Job: the finger screw that tilts a laser mirror. Three of them pass through a 7 mm aluminium plate, which you may have tapped as you like, and push on a flat aluminium block 2 mm behind it. Springs keep the plate against them. A lock nut 3 mm thick sits on the plate's front.

Each screw must move in or out by 1.5 mm. The shortest lever, from a screw to the line through the other two, is 25 mm. A 5° turn of the fingers may shift the reflected beam by 0.7 mm at most at 1 m. Sprung screws stand 9 mm away, with heads of 5.5 mm diameter. No tools, and no shake in the thread. We use nine per gantry, 2,700 a year.

The beam's shift sets the pitch. The beam turns by twice the mirror's tilt, so 5° on a 0.5 mm pitch gives 2 x 0.5/72/25 = 0.56 mrad, or 0.56 mm at 1 m. The ordinary 0.7 mm pitch of M4 would give 0.78 mm, too much. Hence M4 x 0.5.

From the tip, 2 mm of gap, 7 mm of plate and 3 mm of nut take up 12 mm. The shank is 18 mm long with a 1.5 mm undercut below the head, so 4.5 mm of thread is left for the 1.5 mm of movement.

The tip is a 2 mm flat with a 45° cone behind it; it starts easily in the thread and pushes near the screw's own axis. The head is 8 mm across and 5 mm high, knurled, and clears the neighbouring screw heads by 2 mm.

Brass runs smoothly in an aluminium thread without seizing, and the whole screw is turned from bar.

The model, in build123d:

```python
"""Adjuster. M4 x 0.5, zero at its tip; the head is knurled."""

from build123d import *

RELIEF = 1.5  # width of a turned thread's undercut
ADJUSTER_L = 18
ADJUSTER_HEAD = (8, 5)


def outline(points, plane=Plane.XY):
    """A closed sketch through (x, y) or (x, y, corner radius)."""
    with BuildSketch() as sketch:
        Polygon(*[p[:2] for p in points], align=None)
        for x, y, radius in (p for p in points if len(p) == 3):
            fillet(sketch.vertices().sort_by_distance((x, y, 0))[0], radius)
    face = sketch.face()
    return plane * (face if face.normal_at().Z > 0 else -face)


def turned(points):
    """Revolves (radius, z) about Z."""
    revolve(outline(points, Plane.XZ), Axis.Z)


def bar(d, z0, z1, edge=0.5):
    turned([(0, z0), (d / 2 - edge, z0), (d / 2, z0 + edge), (d / 2, z1 - edge), (d / 2 - edge, z1), (0, z1)])


with BuildPart() as part:
    turned([(0, 0), (1, 0), (2, 1), (2, ADJUSTER_L - RELIEF), (1.6, ADJUSTER_L - RELIEF), (1.6, ADJUSTER_L), (0, ADJUSTER_L)])
    bar(ADJUSTER_HEAD[0], ADJUSTER_L, ADJUSTER_L + ADJUSTER_HEAD[1])

result = part.part
```
